We need the stud of a quarter-turn latch that ties a riser cage to a server. Zero is the underside of the cage's foot, heights in mm.

The stud slides in a 3.0 bore whose top is at 6.3. It travels 3.8 down, where its head must land on the bore's top. At rest its point may not show below zero. A bought cross pin, 1 thick and 4 long, goes through it; at rest the pin's centre is at 2.1, in a keyway across the bore, 4.3 long and 1.2 wide, that runs from zero up to 2.6. A spring round the bore's sleeve, 7.2 outside and 6.2 inside, pushes up under the head and its cap. The server's plate, 0.8 thick, lies directly under the foot with a slot for a 2.7 stud.

A plastic finger cap, 8.2 across at its flutes and 2.7 high, is moulded round the head and needs walls of 0.9. A stuck latch must also turn with a 2.5 hex key from above. Worst load: a 30 N pull on the locked cage. Quantity 50,000 a year.

The heights set the length: the head's underside is at 6.3 + 3.8 = 10.1 at rest, so a shank of 10.1 ends flush with the foot.

I head it cold from C10C wire, then roll a knurl and a groove into the head's rim in one pass, drill, tumble and plate it. The head is 6.3 wide, 2.3 times the shank, which heading can form, and it leaves the cap its 0.9 wall. It is 1.7 high with a hex socket 2.5 across and 1.0 deep. A smooth rim would not hold the cap: the spring meets only the outer 0.05 of the head and pushes on the cap instead. So the rim has a straight knurl of 0.5 pitch, 6.3 over the crests, which keeps the cap from turning, and a V-groove round it, 0.6 wide and 0.3 deep, which keeps it from lifting. To lift, the cap would have to shear off the plastic in that groove, about 12 mm²; even 30 N on the cap gives only 2.5 MPa there.

The pin's 1.0 hole lies 8.0 below the head. When the stud is pressed fully, the pin's top is 1.2 below the foot, 0.4 clear under the plate, so it turns freely. Beside the hole about 3 mm² of steel remains; 30 N gives 10 MPa there.

The last 0.9 tapers to 1.5, which helps the point to find the slot in the plate.

The model, in CadQuery:

```python
"""Captive screw. Origin under the knurled head; the point finds the hole in the server's plate."""

import math

import cadquery as cq

SHEET = 1.0
STROKE = 3.8
SLEEVE_H = 5.3
STUD_D, STUD_L, HEAD_D, HEAD_H = 2.7, STROKE + SLEEVE_H + SHEET, 6.3, 1.7
POINT_D = 1.5
POINT_L = 0.9
PIN_D = 1
KEYWAY_DEPTH = 2.6
PIN_Z = KEYWAY_DEPTH - PIN_D / 2 - STUD_L  # from the head
SOCKET_AF, SOCKET_DEPTH = 2.5, 1  # hexagon socket
KNURLS, KNURL_DEPTH = 40, 0.2  # 0.5 pitch
RING_Z, RING_DEPTH = 0.7, 0.3

head = cq.Workplane("XY").circle(HEAD_D / 2).extrude(HEAD_H).faces(">Z").edges().fillet(0.3)

# V-grooves in the head's rim: the knurl keeps the cap from turning, the ring keeps it from lifting
knurl = (
    cq.Workplane("XY", origin=(0, 0, -HEAD_H))
    .polarArray(HEAD_D / 2, 180 / KNURLS, 360, KNURLS)
    .polygon(4, 2 * KNURL_DEPTH)
    .extrude(3 * HEAD_H)
)
ring = (
    cq.Workplane("XZ")
    .pushPoints([(HEAD_D / 2, RING_Z)])
    .polygon(4, 2 * RING_DEPTH)
    .revolve(360, (0, 0), (0, 1))
)

stud = (
    cq.Workplane("XZ")
    .polyline(
        [
            (0, 0),
            (STUD_D / 2, 0),
            (STUD_D / 2, POINT_L - STUD_L),
            (POINT_D / 2, -STUD_L),
            (0, -STUD_L),
        ]
    )
    .close()
    .revolve(360, (0, 0), (0, 1))
)

pin = cq.Workplane("XZ", origin=(0, 0, PIN_Z)).circle(PIN_D / 2).extrude(STUD_D, both=True)

socket = (
    cq.Workplane("XY", origin=(0, 0, HEAD_H))
    .polygon(6, SOCKET_AF / math.cos(math.pi / 6))
    .extrude(-SOCKET_DEPTH)
)

result = head.cut(knurl).cut(ring).union(stud).cut(pin).cut(socket)
```
